Inside a motor, a centrifugal governor works the starting switch, and this piece carries its two swinging weights round with the shaft. Take the shaft's 31.5 mm shoulder as datum: behind it lies a knurled seat, 30.48 mm across and 6 mm long. The weights are 14 mm wide and turn on 3 mm pins, 22 mm long, fixed in them; the pins lie on opposite sides, 37 mm from the axis and 25.35 mm behind the datum. A 39 mm coil spring pushes with about 41 N on a face 6 mm behind the datum, and a sliding collar 30.7 to 33.5 mm across stops on the same face. The collar's 64 mm flanges come within 19 mm of the datum, its 72 mm disc within 31 mm. At 3,000 rpm each weight pulls outward with about 60 N. Yearly need: 50,000.

One pressed and sintered steel piece can give the spring seat, the collar's stop and all four pivot posts, since every outline runs along the shaft. Only the pivot holes lie across, and they are drilled in line afterwards.

- The base is 6 mm thick and 42 mm across, so it carries the 39 mm spring and ends where the stop face must be.
- Its 30.4 mm bore grips the knurl by 0.08 mm.
- Two arms lead out to pairs of posts, each 8 × 3.5 mm with the 8 mm side along the pull. Each post takes 30 N, 19.35 mm above the base: 30 × 19.35 / (3.5 × 8² / 6) = 16 MPa at its root.
- The posts stand 14.6 mm apart, which gives a weight 0.3 mm of play on each side.
- The 3.2 mm holes let the pins turn freely.
- The posts end at 29.35 mm and stay clear of the collar's disc.

The model, in OpenSCAD:

```openscad
// Carrier.

$fn = 96;

CARRIER_BORE = 30.4;
CARRIER_T = 6;
CARRIER_Y = 151;
CARRIER_R = 21;
POST_W = 8;
POST_T = 3.5;
PIVOT_R = 37;
PIVOT_HOLE = 3.2;
WEIGHT_T = 14;
FINGER_D = 4;
FORK_PLAY = 0.3;
SPRING_L = 17;
STROKE = 4;
COLLAR_WALL = 2.2;
COLLAR_Y = CARRIER_Y + CARRIER_T + SPRING_L;
GROOVE_W = FINGER_D + FORK_PLAY;
FINGER_Y = COLLAR_Y + COLLAR_WALL + GROOVE_W / 2;
PIVOT_Y = FINGER_Y - STROKE / 2;
FORK_W = WEIGHT_T + 2 * FORK_PLAY;
PIVOT_Z = PIVOT_Y - CARRIER_Y;
eps = 0.01;

module rounded_rectangle(w, h, r) {
    offset(r = r)
        square([w - 2 * r, h - 2 * r], center = true);
}

module carrier_plan() {
    offset(r = -5) offset(delta = 5) {
        circle(CARRIER_R);
        rounded_rectangle(2 * PIVOT_R + POST_W, FORK_W + 2 * POST_T, 1);
    }
}

module carrier_posts() {
    for (x = [-1, 1], y = [-1, 1])
        translate([x * PIVOT_R, y * (FORK_W + POST_T) / 2])
            rounded_rectangle(POST_W, POST_T, 1);
}

module carrier() {
    difference() {
        union() {
            linear_extrude(CARRIER_T) carrier_plan();
            linear_extrude(PIVOT_Z + POST_W / 2) carrier_posts();
        }
        translate([0, 0, -eps])
            cylinder(h = CARRIER_T + 2 * eps, d = CARRIER_BORE);
        for (x = [-PIVOT_R, PIVOT_R])
            translate([x, 0, PIVOT_Z])
                rotate([90, 0, 0])
                    cylinder(h = FORK_W + 2 * POST_T + 2 * eps, d = PIVOT_HOLE, center = true);
    }
}

carrier();
```
